The backbone of a six-tip pipetting head rides up and down on a nut block, held by M3 x 30 screws on a 20 mm square that pass 25.7 mm of that block into threads 3.5 mm deep, and by two 3 mm dowels 20 mm apart at the square's mid-height. From the square's centre, its front carries a barrel block (56.4 wide, 9.53 thick, underside 51.3 down) and three shelves with undersides 17.2, 29.8 and 69.8 up (6.35, 7.94 and 7.94 thick), each tapped M3 from behind 3.2 mm above its underside (the block 23 either side of the middle; the shelves, from the lowest up, 8 right and 24 left, 33 and 21 right, 6 right and 24 left); the tips, 15.15 mm ahead of these pieces' rear ends, push up with 48 N, or 250 N in a stall. An actuator's flat back comes 1.05 mm ahead of those rear ends, 13 to 41 mm right and 38 to 65 up; a switch needs M3 at 43 left, 48.8 and 32.8 down, and a sensor M3 at 35.5 right, 11.2 up. A second actuator's back comes as far ahead, 14 mm either side of the middle and from 77.7 up. A 3 mm dowel stands 3.5 mm out of the barrel block's rear end, at the middle of its width and thickness. M3 screws hold a guide to the plate's right edge, which lies 41 right, at 42.8 and 27.8 down, and a flag to its top edge, which lies 81.7 up there, at 37 and 29.5 right. Yearly need: 25.

Everything on the head takes its position from this plate, so it is milled from 6.35 mm 6061 in as few settings as possible.

Each shelf sits in a groove 1 mm deep and 0.05 mm wider than the shelf is thick. The groove sets height and squareness, and the screws only pull. In a stall the barrel block bears on its groove with 250 N / (56.4 x 1) = 4.4 MPa. The tips' push tilts the block about its top edge, so screws low down have the longer lever: 250 x 15.15 / 6.3 is 600 N, or 300 N each.

A slot 3.05 x 4 mm, upright, takes the barrel block's dowel. It locates sideways and leaves height to the groove.

The long screws' heads are sunk until 1.3 mm of metal is left, so that they reach 3 mm into the guide. A 1 mm relief lies behind most of the lower actuator, which would otherwise clear by 0.05. The relief begins 2 mm above that actuator's foot, so the strip left above its shelf's groove would still clear by only 0.05 at full height, and so would the strip above the top groove, behind the second actuator; an error of 0.1 would hold a shelf off its groove's floor. Both strips are therefore milled back 0.5 mm behind the actuators, so that they clear by 0.55, which leaves the grooves 0.5 mm of upper wall there. A lug at the lower left carries the switch.

The model, in CadQuery:

```python
"""Slide plate. Its origin is on its front face, 218.8 mm below the centre of the long screws' square; x runs to the rear, y to the left, z up. Grooves locate the barrel block and the shelves."""

import cadquery as cq

T6 = 6.35
T8 = 7.94
T10 = 9.53
T13 = 12.7
PITCH = {3: 0.5}
CLEAR = {3: 3.4}
CAP_HEAD = {3: 5.5}  # ISO 4762
SINK = 2.24  # ISO 10642 head, in diameters
TIGHT = 0.02
DOWEL_D = 3
DOWEL_SLOT = (4, 3.05)  # length and width, for a dowel that locates sideways only
SIDES = (-1, 1)  # right, left
BUFFER_L = 8
NUT_TAIL = 15.5
SADDLE_DOWELS = [(0, side * 10) for side in SIDES]
MGN12_HOLES = (20, 20)  # MGN12H
SADDLE_GRIP = 1.3  # metal under the heads of the four screws that go down into a guide block
Z_RANGE = (-44, 50)
Z_MOTOR_Z = 357
Z_BEARING = -52
Z_SADDLE = Z_BEARING - T13 - BUFFER_L - NUT_TAIL - Z_RANGE[1]
GROOVE = 1
SLIDE_Z, SLIDE_RIGHT, SLIDE_LEFT, SHELF_LEFT = (162, 298), -41, 34, 30
SLIDE_LUG, SLIDE_RELIEF = (47, 191), (-9, 258.5, 286)  # for the pistons' home sensor, and behind the ejector's actuator
SLIDE_STEP = (17, 0.5)  # half width and depth, where the strips above the actuators' shelves are milled back
SADDLE_Z = Z_MOTOR_Z + Z_SADDLE
BLOCK_Z = 167.5
BLOCK_HALF = 28.2
BLOCK_SCREWS = (-23, 23)
BLOCK_TOP_Z = BLOCK_Z + T10
P_MOTOR_Z, P_SHELF_Y, P_SHELF_SCREWS = 296.5, (-15, SHELF_LEFT), (-6, 24)
E_MOTOR_Z = 256.5
E_Y = -27
E_SHELF_SCREWS = (-6, 6)
ROD_SHELF_Z = 236
ROD_SHELF_SCREWS = (-8, 24)
EJECTOR_GUIDE_SCREW_Z = (176, 191)
E_SENSOR = (-35.5, 230)
Z_FLAG_Z = 300.5
Z_FLAG_LEFT = -25
Z_FLAG_SCREW_Y = (-37, -29.5)
P_BEAM, P_FORK_SCREWS = (36.5, BLOCK_TOP_Z + 1), [(6.5, side * 8) for side in SIDES]  # the switch's beam, cut with the pistons 1 mm above their lowest place, and its screws


def tapped(part, face, points, m, depth):
    """Blind tapped holes, with the tapping drill run on past the thread."""
    return (
        part.copyWorkplane(face)
        .pushPoints(points).hole(m, depth)
        .pushPoints(points).hole(m - PITCH[m], depth + 3 * PITCH[m])
    )


def panel(y0, y1, z0, z1, r, depth):
    """A round-cornered pocket, as deep as given from the front face."""
    return (
        cq.Workplane("YZ")
        .center((y0 + y1) / 2, (z0 + z1) / 2)
        .rect(y1 - y0, z1 - z0)
        .extrude(depth)
        .edges("|X").fillet(r)
    )


SHELVES = [(BLOCK_Z, T10, BLOCK_SCREWS), (ROD_SHELF_Z, T6, ROD_SHELF_SCREWS), (P_MOTOR_Z - T8, T8, P_SHELF_SCREWS),
           (E_MOTOR_Z - T8, T8, [E_Y + y for y in E_SHELF_SCREWS])]
SHELF_SCREW_H = 3.2  # above a shelf's underside
SHELF_SCREWS = [(y, z + SHELF_SCREW_H) for z, _, ys in SHELVES for y in ys]
HEAD_DOWELS = [(y, SADDLE_Z + z) for z, y in SADDLE_DOWELS]
P_SENSOR_SCREWS = [(P_BEAM[0] + y, P_BEAM[1] + z) for y, z in P_FORK_SCREWS]

(z0, z1), (lug_y, lug_z), right, left = SLIDE_Z, SLIDE_LUG, SLIDE_RIGHT - 4, SLIDE_LEFT + 4
grooves = [(-BLOCK_HALF - 4, BLOCK_HALF + 4), (right, left), (P_SHELF_Y[0] - 4, left), (right, left)]

# y, z and corner radius
corners = [(SLIDE_RIGHT, z0, 2), (lug_y, z0, 2), (lug_y, lug_z, 2), (SLIDE_LEFT, lug_z, 5), (SLIDE_LEFT, z1, 2), (Z_FLAG_LEFT + 2.5, z1, 3.5),
           (Z_FLAG_LEFT, Z_FLAG_Z, 2), (SLIDE_RIGHT, Z_FLAG_Z, 2)]
plate = cq.Workplane("YZ").polyline([(y, z) for y, z, _ in corners]).close().extrude(T6)
for y, z, r in corners:
    plate = plate.edges(cq.selectors.NearestToPointSelector((T6 / 2, y, z))).fillet(r)

for (z, t, _), (y0, y1) in zip(SHELVES, grooves):
    plate = plate.cut(panel(y0, y1, z, z + t + 0.05, 3, GROOVE))
plate = plate.cut(panel(right, *SLIDE_RELIEF, 3, GROOVE))
for y, z in ((E_Y, E_MOTOR_Z), (0, P_MOTOR_Z)):  # the actuators' feet
    plate = plate.cut(panel(y - SLIDE_STEP[0], y + SLIDE_STEP[0], z - 5, z + 8, 3, SLIDE_STEP[1]))

front = cq.Workplane("ZY")
back = cq.Workplane("YZ", origin=(T6, 0, 0))
side = cq.Workplane("XZ", origin=(0, SLIDE_RIGHT, 0))
top = cq.Workplane("XY", origin=(0, 0, Z_FLAG_Z))

plate = plate.copyWorkplane(back).pushPoints(SHELF_SCREWS).cskHole(CLEAR[3], SINK * 3, 90)
plate = (
    plate.copyWorkplane(front)
    .center(SADDLE_Z, 0)
    .rarray(*MGN12_HOLES, 2, 2)
    .cboreHole(CLEAR[3], CAP_HEAD[3] + 0.5, T6 - SADDLE_GRIP)
)
plate = plate.copyWorkplane(back).pushPoints(HEAD_DOWELS).hole(DOWEL_D + TIGHT)
plate = plate.cut(cq.Workplane("YZ").center(0, BLOCK_Z + T10 / 2).slot2D(*DOWEL_SLOT, 90).extrude(T6))
plate = plate.copyWorkplane(back).pushPoints([E_SENSOR, *P_SENSOR_SCREWS]).hole(3)
plate = tapped(plate, side, [(T6 / 2, z) for z in EJECTOR_GUIDE_SCREW_Z], 3, 6)
plate = tapped(plate, top, [(T6 / 2, y) for y in Z_FLAG_SCREW_Y], 3, 6)

result = plate
```
